The trip shaft of a breaker turns in two needle bearings, carried by steel plates thinner than the bearings are long. Design the piece between bearing and plate.

- Plate: 6 mm thick, hole 32 mm.
- Bearing: drawn cup, 26 mm outside, 12 mm long, for a 20 mm shaft; it begins flush with the plate's inner face. The thin cup takes its roundness and size from its seat, which must be 26 N6 in the finished assembly.
- At one of the two plates, shim rings 28 mm outside turn with the shaft on both sides, 12.4 mm apart.
- Radial load up to 2.5 kN, with shock at every operation.
- Must not creep or turn in the plate.
- 300 a year.

Pressed straight into the plate, half of the bearing would hang free, and its thin cup would take the shape of a 6 mm hole. A turned bush supports it over all 12 mm.

The bush is 32.04 mm across where it enters the 32 mm hole, so it is a press fit and needs no screws. At 2.5 kN the mean pressure in the plate is 2500 / (32 x 6) = 13 MPa. The load acts at the bearing's middle, 3 mm outward of the plate's middle, and the tilt raises its pressure at the plate's outer edge to 13 x (1 + 6 x 3 / 6) = 52 MPa, still far below the 235 MPa at which mild steel yields. Outside the plate it steps up to 36 mm; that shoulder stops the pressing and squares the bush to the plate.

It is exactly as long as the bearing, which leaves 0.2 mm to the shim ring on each side.

Pressing squeezes the 3 mm wall and would close a finished bore. So the bore is left small, and honed to size once the bush is in its plate. Free-cutting steel turns and hones easily, and the needles run on their own hardened cup.

The part in FreeCAD (millimetres):

```python
"""Trip bearing housing, drawn with its bore as honed in the plate; it is turned smaller than this."""

import FreeCAD as App
import Part
from FreeCAD import Vector

TIGHT = 0.04
TRIP_BEARING_OD = 26  # outside diameter, once pressed in
TRIP_BEARING_L = 12  # width
CUP_UNDER = 0.02  # a drawn cup takes its size from its seat, which is honed to N6 once the housing is pressed into its plate
PLATE_T = 6
TRIP_SEAT = 32


def turned(profile):
    """Revolves a half section (radius, z) about z."""
    points = [Vector(r, 0, z) for r, z in profile]
    face = Part.Face(Part.makePolygon(points + points[:1]))
    return face.revolve(Vector(0, 0, 0), Vector(0, 0, 1), 360)


def bar(d, z0, z1, edge=0.5):
    """A round bar along z with both ends chamfered."""
    return turned([(0, z0), (d / 2 - edge, z0), (d / 2, z0 + edge), (d / 2, z1 - edge), (d / 2 - edge, z1), (0, z1)])


seat = TRIP_SEAT
flange = 4
cup_d = TRIP_BEARING_OD
length = TRIP_BEARING_L

piece = bar(seat + TIGHT, 0, length)
piece = piece.fuse(bar(seat + flange, PLATE_T, length)).removeSplitter()
piece = piece.cut(Part.makeCylinder((cup_d - CUP_UNDER) / 2, length))

result = piece.removeSplitter()
Part.show(result)
```
